- Job: closes a stepper motor's front, carries its front bearing and bolts it to the machine.
- Datum: the stator's front face, on the motor axis; distances run forward.
- Stator: 57 mm square with scalloped corners, bore 35 H5. Its teeth must not be clamped. The rotor starts 2 mm inside the bore and runs with a 0.05 mm gap.
- Bearing: 22 x 7 mm, front face at 8 mm; its 12.5 mm inner ring turns with an 8 mm shaft, which runs out through the machine face.
- Coil ends: 4.7 mm high, from radius 18.4 out to an octagon 25.7 from axis to side.
- Machine: face at 10 mm, pilot 38.1 x 1.6, four M5 screws on a 47.14 square, 8.5 heads on the stator's side.
- Four M3 clamping screws at (±16, ±25.5), heads 5.5 x 2, below the machine face.
- Loads: 105 N radial and 60 N forward at the bearing.
- 100,000 a year.

The 0.05 mm gap rules this part. A hub reaches 1.6 mm into the stator bore, short of the rotor at 2 mm. Its 34.99 mm register and the 22.01 mm bearing pocket are turned in one chucking, so they agree within 0.02 mm.

At 100,000 a year I die-cast it in A380, with 1° of draft outside, 3° inside and 0.5 mm left for turning. The hub's shoulder is cut back 0.3 mm, so only the outer wall clamps the stack and the teeth stay free. The coil room is 6.5 mm deep, which leaves 1.8 over the coil ends.

The pocket stops at 8 mm, and a 17 mm relief, 0.6 deep, clears the turning inner ring. The corners are 4 mm ears with a root radius of only 0.4, so that the M5 heads seat flat. Notches 2.4 mm deep sink the M3 heads 0.4 under the face.

CAD program (FreeCAD, mm):

```python
"""Front bell."""

import FreeCAD as App
import Part
from FreeCAD import Vector
from math import cos, pi, radians, sin, tan

FRAME = 57
FLAT = 38  # width of each side between the scallops
SCALLOP_R = 4.5
FRONT_LOBE_R = 1
FRONT_LENGTH = 10
FLANGE = 4
EAR_R = 3
EAR_ROOT_R = 0.4  # leaves a flat seat for the 8.5 head of an M5 cap screw
MOUNT_SQUARE = 47.14
MOUNT_D = 5.2
PILOT_D, PILOT_H = 38.1, 1.6
TIE_X, TIE_Y = 32, 51
TIE_CLEAR = 3.4
NOTCH_W, NOTCH_DEPTH = 6.8, 2.4  # the heads stay 0.4 under the mounting face
STOCK = 0.5  # left on the castings for turning
DRAFT_OUT, DRAFT_IN = 1, 3
CAST_R = 0.8
ROOM, ROOM_R = 26.3, 3  # octagonal room for the coil ends, from the axis to a side
FRONT_FLOOR = 3.5
HUB_D = 35.6  # as cast, at its top
REGISTER_D, REGISTER_H = 34.99, 1.6  # 35 h6 in the stator's honed bore
REGISTER_RELIEF, REGISTER_RELIEF_D = 0.3, 39  # keeps the hub off the stator's teeth
POCKET_D = 22.01  # 22 H6, fine-bored, for a 608 bearing
FRONT_POCKET = 8
RELIEF_D, RELIEF_DEPTH = 17, 0.6  # clears the front inner ring
FRONT_HOLE_D = 11
LEAD_IN = 0.3
POLES = 8
POLE_ANGLE = 360 / POLES


def turned(x, y, angle):
    """The point x, y turned about the axis."""
    c, s = cos(radians(angle)), sin(radians(angle))
    return x * c - y * s, x * s + y * c


def rounded_polygon(corners, z, inset):
    """A wire at height z from counterclockwise corners (x, y, radius), its sides moved in by inset."""
    points = [Vector(x, y, z) for x, y, _ in corners]
    arcs = []
    for i, (_, _, radius) in enumerate(corners):
        corner = points[i]
        back = (points[i - 1] - corner).normalize()
        ahead = (points[(i + 1) % len(points)] - corner).normalize()
        middle = (back + ahead).normalize()
        half = back.getAngle(ahead) / 2
        centre = corner + middle * (radius / sin(half))
        first = (corner + back * (radius / tan(half)) - centre).normalize()
        last = (corner + ahead * (radius / tan(half)) - centre).normalize()
        convex = ahead.cross(back).z > 0
        r = radius - inset if convex else radius + inset
        arcs.append((centre + first * r, centre - middle * r, centre + last * r))
    edges = []
    for i, (start, mid, end) in enumerate(arcs):
        edges.append(Part.Arc(start, mid, end).toShape())
        edges.append(Part.LineSegment(end, arcs[(i + 1) % len(arcs)][0]).toShape())
    return Part.Wire(edges)


def slot(x, y, z, inset):
    """A notch's outline at height z, centred on x, y and long in y."""
    r, low, high = NOTCH_W / 2 - inset, y - NOTCH_W / 2, y + NOTCH_W / 2
    a, b = Vector(x + r, low, z), Vector(x + r, high, z)
    c, d = Vector(x - r, high, z), Vector(x - r, low, z)
    return Part.Wire([
        Part.LineSegment(a, b).toShape(),
        Part.Arc(b, Vector(x, high + r, z), c).toShape(),
        Part.LineSegment(c, d).toShape(),
        Part.Arc(d, Vector(x, low - r, z), a).toShape(),
    ])


def drafted(profile, plane, length, angle):
    """The profile (z, inset) extruded from height plane, its sides leaning in by the draft angle."""
    inset = abs(length) * tan(radians(angle))
    return Part.makeLoft([profile(plane, 0), profile(plane + length, inset)], True, True)


def revolved(points):
    """The solid of revolution about Z of a polygon of points (x, z)."""
    outline = [Vector(x, 0, z) for x, z in points]
    face = Part.Face(Part.makePolygon(outline + outline[:1]))
    return face.revolve(Vector(0, 0, 0), Vector(0, 0, 1), 360)


def frame_corners(lobe_r):
    """The square with scalloped corners that the stator and the bell share."""
    quarter = [(FRAME / 2, FLAT / 2, lobe_r), (FLAT / 2, FLAT / 2, SCALLOP_R), (FLAT / 2, FRAME / 2, lobe_r)]
    return [(*turned(x, y, a), r) for a in range(0, 360, 90) for x, y, r in quarter]


def octagon_corners(side, radius):
    return [(*turned(side, side * tan(pi / POLES), k * POLE_ANGLE), radius) for k in range(POLES)]


TIE_PLACES = [(sx * TIE_X / 2, sy * TIE_Y / 2) for sx, sy in ((1, 1), (-1, 1), (-1, -1), (1, -1))]
RIM_PLANE = -STOCK  # the bell's rim as cast
FACE_PLANE = FRONT_LENGTH + STOCK  # the front bell's parting


def bell_inside(depth):
    """What the die's core takes out of a bell: the stator's face is z = 0, and the bell lies above it."""
    top = -REGISTER_H - STOCK
    corners = octagon_corners(ROOM, ROOM_R)
    room = drafted(lambda z, inset: rounded_polygon(corners, z, inset), RIM_PLANE, depth + STOCK, DRAFT_IN)
    hub = Part.makeCone(HUB_D / 2, HUB_D / 2 + (depth - top) * tan(radians(DRAFT_IN)), depth - top, Vector(0, 0, top))
    room = room.cut(hub)
    return room.makeFillet(CAST_R, [e for e in room.Edges if e.CenterOfMass.z > depth - 0.01])


def bell_hub():
    """The top of the cast hub, which stands proud of the rim."""
    return Part.makeCone(HUB_D / 2, HUB_D / 2 + REGISTER_H * tan(radians(DRAFT_IN)), REGISTER_H,
                         Vector(0, 0, -REGISTER_H - STOCK))


def cored_pocket(depth):
    """The bearing pocket as cast. The sprue stands on its floor, and is drilled out with the shaft hole."""
    top, floor, mouth = -REGISTER_H - STOCK, depth - STOCK, POCKET_D / 2 - LEAD_IN
    pocket = Part.makeCone(mouth, mouth - (floor - top) * tan(radians(DRAFT_IN)), floor - top, Vector(0, 0, top))
    return pocket.makeFillet(CAST_R, [e for e in pocket.Edges if e.CenterOfMass.z > floor - 0.01])


def turned_inside(floor, hole_d):
    """What the lathe takes from a bell's inner side in one chucking: rim, register, pocket and shaft hole."""
    top, far = -REGISTER_H, 2 * floor
    clear, register, pocket, hole = REGISTER_RELIEF_D / 2, REGISTER_D / 2, POCKET_D / 2, hole_d / 2
    step = [(RELIEF_D / 2, floor), (RELIEF_D / 2, floor + RELIEF_DEPTH), (hole, floor + RELIEF_DEPTH)]
    return revolved([(0, 2 * top), (FRAME, 2 * top), (FRAME, 0), (clear, 0), (clear, REGISTER_RELIEF), (register, REGISTER_RELIEF),
                     (register, top + LEAD_IN), (register - LEAD_IN, top), (pocket + LEAD_IN, top), (pocket, top + LEAD_IN), (pocket, floor),
                     *step, (hole, far), (0, far)])


def front_bell_outside():
    flange = [(*turned(FRAME / 2, FRAME / 2, a), EAR_R) for a in range(0, 360, 90)]
    frame = frame_corners(FRONT_LOBE_R)
    ears, length = FRONT_LENGTH - FLANGE, FRONT_LENGTH + 2 * STOCK
    outside = drafted(lambda z, inset: rounded_polygon(frame, z, inset), FACE_PLANE, -length, DRAFT_OUT)
    plate = Part.makeBox(2 * FRAME, 2 * FRAME, FLANGE + STOCK, Vector(-FRAME, -FRAME, ears))
    outside = outside.fuse(plate).removeSplitter()
    roots = [e for e in outside.Edges
             if abs(e.BoundBox.ZMin - ears) < 0.01 and abs(e.BoundBox.ZMax - ears) < 0.01
             and max(abs(e.CenterOfMass.x), abs(e.CenterOfMass.y)) < FRAME / 2]
    outside = outside.makeFillet(EAR_ROOT_R, roots)
    return outside.common(drafted(lambda z, inset: rounded_polygon(flange, z, inset), FACE_PLANE, -length, DRAFT_OUT))


def screw_notches():
    """Seats for the tie screws' heads, open to the side."""
    places = [(sx * TIE_X / 2, sy * (TIE_Y + NOTCH_W) / 2) for sx in (-1, 1) for sy in (-1, 1)]
    return [drafted(lambda z, inset: slot(x, y, z, inset), FACE_PLANE, -NOTCH_DEPTH - STOCK, DRAFT_IN) for x, y in places]


def front_bell_casting():
    casting = front_bell_outside().removeSplitter()
    pilot_r = PILOT_D / 2 + STOCK
    casting = casting.fuse(Part.makeCone(pilot_r, pilot_r - PILOT_H * tan(radians(DRAFT_IN)), PILOT_H, Vector(0, 0, FACE_PLANE)))
    for notch in screw_notches():
        casting = casting.cut(notch)
    casting = casting.cut(bell_inside(FRONT_LENGTH - FRONT_FLOOR))
    casting = casting.fuse(bell_hub()).removeSplitter()
    return casting.cut(cored_pocket(FRONT_POCKET))


face, tip, pilot = FRONT_LENGTH, FRONT_LENGTH + PILOT_H, PILOT_D / 2
bell = front_bell_casting()
bell = bell.cut(turned_inside(FRONT_POCKET, FRONT_HOLE_D))
bell = bell.cut(revolved([(0, tip), (pilot - LEAD_IN, tip), (pilot, tip - LEAD_IN), (pilot, face), (FRAME, face),
                          (FRAME, tip + PILOT_H), (0, tip + PILOT_H)]))
for x in (-MOUNT_SQUARE / 2, MOUNT_SQUARE / 2):
    for y in (-MOUNT_SQUARE / 2, MOUNT_SQUARE / 2):
        bell = bell.cut(Part.makeCylinder(MOUNT_D / 2, tip + REGISTER_H, Vector(x, y, -REGISTER_H)))
        bell = bell.cut(Part.makeCone(MOUNT_D / 2, MOUNT_D / 2 + LEAD_IN, LEAD_IN, Vector(x, y, face - LEAD_IN)))
for x, y in TIE_PLACES:
    bell = bell.cut(Part.makeCylinder(TIE_CLEAR / 2, tip + REGISTER_H, Vector(x, y, -REGISTER_H)))

result = bell.removeSplitter()
Part.show(result)
```
